Where two castings of a painting robot's arm join, twelve countersunk screws sit in a shallow groove round the joint. The groove is 174 mm across at its floor and 19 mm wide, between rims 177 mm across, and the seam lies 2 mm from one of its ends. This part covers screws and seam, so that paint doesn't fill them, and must come off by hand when the joint is opened. An O-ring elsewhere seals the joint against pressure. The arm is sprayed with paint mist and wiped with thinner; 60 a year are needed.

A plain elastic ring does this without a fastener. FKM bears thinners of white spirit or xylene, and slices cut from a tube need no mould. But ketones and esters, such as acetone and butyl acetate, swell it, and many paint thinners contain them. A ring that grows by 1.4 % no longer grips. So the robot's cleaning instructions must allow only thinners free of ketones and esters on this ring, and a swollen ring must be replaced.

The ring is 19 mm wide, to fill the groove from rim to rim and cover both the screws and the seam. Its bore is 171.6 mm, so on the 174 mm floor it is stretched by 2.4 mm, or 1.4 %. That holds it in place and lets a fitter pull it over the rim by hand.

Outside it measures 180 mm before stretching. So it stands at least 1.5 mm above the rims, enough for fingers to roll it off.

CAD program (build123d, mm):

```python
"""Shoulder band."""

from functools import cache
from math import cos, radians
from build123d import *

A1_RANGE = 120
NIP = 0.3  # a crossed roller bearing stands so far out of its seats, so that the screws clamp its rings at their least width too


class LARGE:
    """What the shoulder and elbow drives share behind the gear."""

    name = "Large"
    tube, tube_bore, tube_seat, tube_ring = 22, 18, 21.5, 20
    shaft_bore, seat, ring_seat = 24, 35, 30
    tube_seal, tube_bearing, tube_bearing_name = (22, 28, 4), (20, 27, 4), "6704"  # between rotor shaft and cable tube
    bearing, bearing_name, bearing_grams = (40, 52, 7), "6808", (15, 18)
    lip, wall, boss, spring = 2, 9, 60, (51.6, 46.5, 0.5, 2.4, 3.9)  # spring: wave washer's diameters, strip, working and free height
    key, key_depth = (5, 10), 3
    clip, clip_groove, clip_band, clip_lug = 1.5, 33, 3.9, 5.6  # DIN 471
    brake_d, brake_bore, brake_pcd, brake_m, brake_hub = 86, 48, 76, 4, 12
    ring, reader, reader_screw, reader_m, reader_lead = 49, (18.5, 33), 30, 2.5, 29
    post_angle, reader_angles = 0, (65, 270)  # the motor's reader, the output's
    lead_r, lead_angles = 41, {"motor encoder": 90, "output encoder": 277, "brake": 72}  # the sockets under the board's rim
    board_d, board_bore, board_flat = 92, 21, None
    sockets = {  # kind, x, y, angle, on the underside
        "motor": ("Motor plug", 42 * cos(radians(30)), -21, -30, False),
        "power rim": ("Power angle plug", 42 * cos(radians(30)), 21, 30, False),
        "power centre": ("Power plug", -26, 0, 0, False),
        "bus rim": ("Bus plug", 12, 22, 0, False),
        "bus centre": ("Bus plug", -16, -22, 0, False),
    }


ENCODER_PLATE_T = 5
RING_T = 2
RING_GAP = 0.3
BOARD_T = 1.6
BOARD_POST = 15
MAGNET_OUT = 2
STOP_GAP = 1
STOP_OVER = 2


def stacked(j):
    """Works out where each part of a drive lies along its axis. z = 0 is the mounting face, and the output points to -z."""
    r = j.rear
    j.race0 = j.nose + j.spigot
    j.race1 = j.race0 + j.race[2]
    j.hub0 = j.race0 + j.spigot
    j.cup0 = j.race1 + j.hub_t
    j.cup1 = j.cup0 + j.boss_t
    j.gear0 = j.cup0 + j.cup_drop
    j.gear1 = j.gear0 + j.gear_w
    j.cam0, j.cam1 = j.gear0 - 3, j.gear1 + 1
    j.cap0 = j.nose - j.cap_t
    j.cap1 = j.nose - NIP if j.stop_angle else j.nose
    j.rim1 = j.cap0 - j.rim_gap
    j.rim0 = j.rim1 - j.rim_t
    j.lug0 = j.rim1 + STOP_GAP if j.stop_angle else j.cap0
    j.dog1 = j.cap0 - STOP_GAP if j.stop_angle else j.rim1
    j.shield1 = j.gear1 + j.shield_t
    j.collar1 = j.shield1 + 3
    j.spring0 = j.cam1 + r.lip
    j.front0 = j.spring0 + r.spring[3]
    j.front1 = j.front0 + r.bearing[2]
    j.stack0 = max(j.front1 + 1 + MAGNET_OUT, j.shield1 + 1.5 + j.coil_out)
    j.stack1 = j.stack0 + j.stack
    j.wall0 = j.stack1 + j.coil_out + 2.5
    j.brake0 = j.wall0 + r.wall
    j.rear0 = j.brake0 - r.bearing[2]  # the fixed bearing: brake and brake hub hold its rings, so the gear's thrust can't shift the encoder
    j.plate0 = j.brake0 + j.brake_l
    j.plate1 = j.plate0 + ENCODER_PLATE_T
    j.ring0 = j.plate1 - RING_GAP - RING_T
    j.tail1 = j.ring0 - 1
    j.tail0 = j.tail1 - r.tube_bearing[2]
    j.shaft0 = j.cam0 - r.clip - 2.1
    j.board0 = j.plate1 + BOARD_POST
    j.board1 = j.board0 + BOARD_T
    j.coil_bore, j.coil_d = j.gap_d + 2.6, j.motor_d - 2 * j.stack_rim
    j.coil_r = (j.coil_bore + j.coil_d) / 4
    return j


@stacked
class A1:
    name, rear, speed = "A1", LARGE, 75
    size, ratio, rated, peak, gear_grams = 40, 120, 294, 617, (850, 340, 400)
    gear_d, gear_w, gear_pcd, gear_m, gear_l, teeth_d, cup_room = 135, 17, 120, 6, 40, 101.6, 105
    cup_drop, boss_d, boss_t, boss_bore, cup_pcd, cup_m, cup_l, washer_t = 28.6, 64, 8.5, 32, 50, 6, 22, 3
    race, race_pitch, race_kn, race_grams, seal = (80, 120, 16), 99, 42.1, (298, 402), (90, 100, 7)
    motor_d, stack, coil_out, gap_d, rotor_bore, stack_rim, slots, poles = 100, 30, 6, 75, 62, 2.5, 24, 28  # the 100 x 15 frame with a double stack
    torque, motor_peak, amps, wire, motor_grams = 4.3, 12, 17.2, 2.6, (760, 290)
    barrel, shield_t, brake_torque, brake_watts, brake_l, brake_grams = 108, 7, 5, 12, 25, (630, 130)
    nose, nose_d, spigot, hub_t, collar = -67, 146, 3, 5, 146
    base_d, base_t, base_cone = 200, 48, (14, 166, 40)  # the cone: height of its foot, diameter and height of its top
    mount, mount_seat, mount_dowel = (182, 8, 0, 8, 20), 12, (8, 16, -22.5)  # screws: circle, count, phase, M, length; dowel: d, length, angle
    cap_t, cap_screws, cap_dowel = 9, (133, 8, 0, 5, 14), (6, 67.5)  # two dowels: d, angle
    rim_gap, rim_t, rim_d, pilot, dish, web, hub_screws = 24, 15, 146, 106, 79, 10, (63, 8, 22.5, 8, 22)
    hub_dowels = (68, 6, 16, 0)  # two: circle, d, length, angle
    link, link_t, link_dowel, exit_angle = (122, 8, 0, 8, 18), 10, (8, 16, 22.5), -22.5  # the harness leaves between two link screws
    stop_angle, buffer, buffer_r = A1_RANGE + STOP_OVER, (22, 30, 21), 60.5  # the buffer's width, thickness and height, and the radius of its middle


class SHOULDER:
    """A right-angle bend: a ball where the axes cross, a barrel toward the drive (+z) and a socket for the upper arm (+x)."""

    drive, centre = A1, 180  # from the drive's mounting face
    r, r_arm, fan, wall, room_arm = 82, 87, (100, 100), 6, 80
    end, land, land_l, bore, bore_l, band = 135, 174, 17, 162, 22, 19
    screws, screw_m, screw_l, spigot_bore = 12, 6, 16, 142


BAND_T = 3
BAND_STRETCH = 2.4
UP = (Align.CENTER, Align.CENTER, Align.MIN)


@cache
def make_seam_band(b):
    with BuildPart() as band:
        Cylinder(b.land / 2 + BAND_T, b.band, align=UP)
        Hole((b.land - BAND_STRETCH) / 2)
    return band.part


result = make_seam_band(SHOULDER)
```
